A robot's elbow is driven from one side; this cheek carries the forearm on the other, on a 12 x 21 x 5 mm ball bearing round the upper arm's axle. From the elbow axis, the forearm's cross plate lies 66 to 73 mm down and ends against the cheek's inner face, with M3 threads 69.5 mm down and 11 mm either side of the centreline, and a 3 mm dowel 18 mm to one side at the same distance. The upper arm swings inside through 135°, so nothing may stand inward of the inner face, and the bearing is pushed in from there. With 2 kg in the hand and the elbow axis upright, 12 N m tries to tilt the forearm. Drive and bearing stand about 70 mm apart, so the bearing takes some 170 N. The yearly need is 120.

The load is small: 170 N over the 25 mm of metal beside the bearing is about 1 MPa. The bearing sets the thickness instead. Its 5 mm seat and a 1 mm lip behind it make a 6 mm plate, laser-cut from 6061-T6.

The seat is bored 0.01 mm under the ring's 21 mm for a light press, with a 0.3 mm lead-in on the inner face. The hole behind it is 17.5 mm, so the lip stops the outer ring and stays clear of the inner one.

The plate is 46 mm wide, round about the elbow axis and square at its lower end, 73 mm down, flush with the cross plate. Two 3.4 mm holes pass the screws. With their clearance they can't set the bearing in line with the drive, so a 3 mm dowel hole 18 mm off the centreline helps place the cheek. About one dowel it can still turn by some 0.5 mm at the bearing, so the screws are tightened only with the bearing on its axle, which sets the rest.

The model, in CadQuery:

```python
"""Idle arm. The forearm fork's second cheek; the elbow axis is Z, x runs down the forearm, and z = 0 is the outer face."""

import cadquery as cq

SIDES = (1, -1)  # either side of the centreline
RING_GRIP = 0.01
DOWEL_FIT = 0.02
CLEAR = {3: 3.4, 4: 4.5, 5: 5.5, 6: 6.6, 8: 9}
ELBOW_BEARING = (12, 21, 5)
SMALL_LENGTH = 46
FORE_TWIST_Z = -119  # output face of the forearm's twist drive, whose back sits under the cross plate
BRACKET_T = 7
YOKE_T = 6
FORK_HALF = 23
FORK_TIES = 11
FORK_DOWEL = -18

FORK_Z = FORE_TWIST_Z + SMALL_LENGTH
REACH = -FORK_Z
TIE_X = REACH - BRACKET_T / 2

# One leg of a bracket: round about the plane's origin, square where it meets the other leg.
part = (
    cq.Workplane("XY")
    .moveTo(0, FORK_HALF)
    .lineTo(REACH, FORK_HALF)
    .lineTo(REACH, -FORK_HALF)
    .lineTo(0, -FORK_HALF)
    .threePointArc((-FORK_HALF, 0), (0, FORK_HALF))
    .close()
    .extrude(YOKE_T)
)

part = (
    part.faces(">Z")
    .workplane(origin=(0, 0, 0))
    .hole(ELBOW_BEARING[1] - RING_GRIP, ELBOW_BEARING[2])
    .faces(">Z")
    .edges(cq.selectors.RadiusNthSelector(0))
    .chamfer(0.3)
)

part = (
    part.faces(">Z")
    .workplane(origin=(0, 0, 0))
    .hole(ELBOW_BEARING[1] - 3.5)
    .faces(">Z")
    .workplane(origin=(0, 0, 0))
    .pushPoints([(TIE_X, s * FORK_TIES) for s in SIDES])
    .hole(CLEAR[3])
    .faces(">Z")
    .workplane(origin=(0, 0, 0))
    .pushPoints([(TIE_X, FORK_DOWEL)])
    .hole(3 + DOWEL_FIT)
)

result = part
```
